An ultrasonic sensor measures its distance to a target that pupils slide by hand. Design the target.

Datum: midway between the two M4 screws that hold it to an upright bracket. The screws are 16 mm apart, side by side.
- The sensor's two transducers are each 16 mm across. They face the target squarely, centred 20 mm to the left and right and 6.4 mm above the datum. The target must cover both when it comes right up to them, since it also stops against them.
- Room: 30 mm below the datum, 80 above, 60 to each side.
- In other models the same piece serves as a wheel, on a gearmotor with a 7 mm boss, and other pieces are bolted to it with M4 screws on an 8 mm grid.
- It will be pushed and dropped by children.
- Yearly need: 10,000.

Since the piece also has to serve as a wheel, it is round. Its centre lies on the grid, 16 mm above the fixing screws. From there each transducer's centre is 22.2 mm away and its far edge 30.2, so the smallest disc that covers both is about 60 mm across. I take 70, which leaves nearly 5 mm all round.

The middle has an 8 mm hole for the motor's boss and a 5 x 5 grid of 4.2 mm holes at 8 mm round it. The fixing screws use two holes of the bottom row. Six curved slots lie near the rim, at 29 mm radius. Holes and slots take about 23% of the face, so most of it still reflects sound.

2 mm 5052-H32 is stiff enough to stay flat when dropped and light on the carriage. The whole pattern is flat, so one die pierces and blanks it. That is far quicker than cutting some thirty openings one by one. Tumbling rounds the rim for children's hands before anodising.

The part in build123d (millimetres):

```python
"""Disc, its centre on the origin and +y up; the brief's datum, midway between the fixing screws, is at y = -16."""

from build123d import *

PITCH = 8
HOLE = 4.2  # clears M4
BIG_HOLE = 8  # clears the gearmotor's 7 mm boss
SHEET = 2
DISC_D, DISC_GRID, DISC_SLOT_R, DISC_SLOT_ARC, DISC_SLOTS = 70, 5, 29, 32, 6


def disc_face():
    with BuildSketch() as face:
        Circle(DISC_D / 2)
        Circle(BIG_HOLE / 2, mode=Mode.SUBTRACT)
        with GridLocations(PITCH, PITCH, DISC_GRID, DISC_GRID):
            Circle(HOLE / 2, mode=Mode.SUBTRACT)
        for k in range(DISC_SLOTS):
            start = 90 + 360 * k / DISC_SLOTS - DISC_SLOT_ARC / 2
            SlotArc(Edge.make_circle(DISC_SLOT_R, start_angle=start, end_angle=start + DISC_SLOT_ARC), HOLE, mode=Mode.SUBTRACT)
    return face.sketch


face = disc_face()
thickness = SHEET

with BuildPart() as part:
    extrude(face, thickness, dir=(0, 0, 1))

result = part.part
```
